We need the iron core for the stator of a 300 W synchronous motor, built into a vacuum pump. It guides the magnetic flux and carries the winding.

- Rotor: 95 mm across, 25 mm long, eight poles, 3,000 rpm, so the flux alternates at 200 Hz. The air gap is to be 0.5 mm.
- Winding: three phases, twelve coils of 72 turns, each round its own tooth, in 0.8 mm wire. Fill no more than half of each slot with copper.
- Housing: aluminium, with a 135 mm bore and a ledge at its front end that reaches in to 129 mm. The core starts at the ledge, level with the rotor.
- An M6 set screw in the housing can bear on the core's outside at mid-length.
- For bearing changes, a plate 94 mm across must pass through the core while it stays in place.
- Peak torque is 1 N m. A thermal switch stops the motor at 105 °C.
- Yearly quantity: 3,000.

Flux that alternates at 200 Hz would heat solid iron, so the core is a stack of fifty stamped sheets, each 0.5 mm thick, in M400-50A. That gives the rotor's 25 mm.

The bore is 96 mm. It leaves the air gap of 0.5 mm round the rotor and lets the 94 mm plate through.

There are twelve teeth, 12 mm wide. A tooth's flux divides two ways behind it, so 7 mm of yoke is enough. Each slot then has about 170 mm². Two coil sides of 72 wires fill 144 x 0.50 = 72 mm² of that, or 42%.

The tooth tips widen to leave openings of 3 mm. Wire can enter there, and the tips keep the coils out of the bore.

The outside is ground to 135.1 mm and shrunk into the heated housing. Aluminium outgrows that fit after 0.1 / (135 x 9.5e-6) = 78 K, just below 100 °C. The set screw then holds the core against turning.

The part in CadQuery (millimetres):

```python
"""Stator core."""

import cadquery as cq

RETAINER_D = 94
STACK_L, STATOR_D, STATOR_BORE = 25, 135, RETAINER_D + 2  # key, screws, retainer and bearings pass through the stator
SLOTS = 12
TOOTH_W = 12
YOKE = 7
SHRINK_FIT = 0.1


def stator_slots():
    teeth = (
        cq.Workplane("XY")
        .polarArray(STATOR_BORE / 2 + 10, 0, 360, SLOTS)
        .rect(40, TOOTH_W)
        .extrude(STACK_L)
    )
    return (
        cq.Workplane("XY")
        .circle(STATOR_D / 2 - YOKE)
        .circle(STATOR_BORE / 2 + 2.5)
        .extrude(STACK_L)
        .cut(teeth)
    )


slot_openings = (
    cq.Workplane("XY")
    .polarArray(STATOR_BORE / 2 + 1, 180 / SLOTS, 360, SLOTS)
    .rect(6, 3)
    .extrude(STACK_L)
)

result = (
    cq.Workplane("XY")
    .circle((STATOR_D + SHRINK_FIT) / 2)
    .circle(STATOR_BORE / 2)
    .extrude(STACK_L)
    .cut(stator_slots())
    .cut(slot_openings)
)
```
